In a 400 V motor, this part keeps the copper of one stator slot off the iron.

- Slot: 110 mm long. Its sides open outward at 10° each from the centre line, 5.9 mm apart at 31.2 mm from the motor's axis, and end in a round bottom at 45.0 mm.
- The slot opens to the bore through a 2.5 mm mouth between tooth tips.
- Contents: 58 enamelled wires, 1.02 mm each.
- A separate closure slides in between the sides and covers the wires toward the mouth, down to 37 mm from the axis.
- The wires bend sharply where they leave the iron at both ends.
- Slid in lengthwise before winding; varnished afterwards.
- Winding temperature about 140 °C.
- 18 per motor, 36,000 a year.

Every tenth of a millimetre here is taken from the copper, so the liner is a sheet, not a moulding. I use polyester laminate 0.3 mm thick, cut on a steel-rule die and formed hot over a mandrel into the slot's round-bottomed U. It must be the class F grade, good for 155 °C: class B stops at 130 °C, and the winding reaches about 140 °C.

It has 0.05 mm of play to the iron all round. That lets it slide in lengthwise, and varnish fills the gap later.

The legs run right up under the tooth tips, to 31.25 mm from the axis. The closure can then lap inside them, and no wire sees bare iron at the joint. The top stays open for winding.

The liner is 116 mm long and stands 3 mm out of the stack at each end. The wires therefore start their bend on plastic, clear of the sheet edges.

The part in CadQuery (millimetres):

```python
"""Slot liner. Runs up under the tooth tips."""

from math import cos, radians, sin, tan
import cadquery as cq

STACK_L = 110
SLOTS = 18
TOOTH_W = 5
SLOT_TOP_R = 31.2
SLOT_END_R = 40.5
SLOT_PITCH = 360 / SLOTS
LINER_T, CUFF, SLOT_PLAY = 0.3, 3, 0.05  # liners and wedges slide in with this play, which the varnish fills
LINED, LINER_TOP_R = SLOT_PLAY + LINER_T, SLOT_TOP_R + SLOT_PLAY
LINER_L = STACK_L + 2 * CUFF


def polar(radius, angle):
    return radius * cos(radians(angle)), radius * sin(radians(angle))


def slot_half_width(radius, inset=0):
    half = radians(SLOT_PITCH / 2)
    return radius * tan(half) - (TOOTH_W / 2 + inset) / cos(half)


def slot_outline(start, inset):
    """A round-ended slot between parallel teeth, along +x from the radius start."""
    end_r = slot_half_width(SLOT_END_R, inset) * cos(radians(SLOT_PITCH / 2))
    x, y = polar(end_r, 90 + SLOT_PITCH / 2)
    near = slot_half_width(start, inset)
    return (
        cq.Workplane("XY", origin=(0, 0, -CUFF))
        .moveTo(SLOT_END_R + x, y)
        .lineTo(start, near)
        .lineTo(start, -near)
        .lineTo(SLOT_END_R + x, -y)
        .threePointArc((SLOT_END_R + end_r, 0), (SLOT_END_R + x, y))
        .close()
    )


liner = (
    slot_outline(LINER_TOP_R, SLOT_PLAY)
    .extrude(LINER_L)
    .cut(slot_outline(LINER_TOP_R - 1, LINED).extrude(LINER_L))
)

result = liner
```
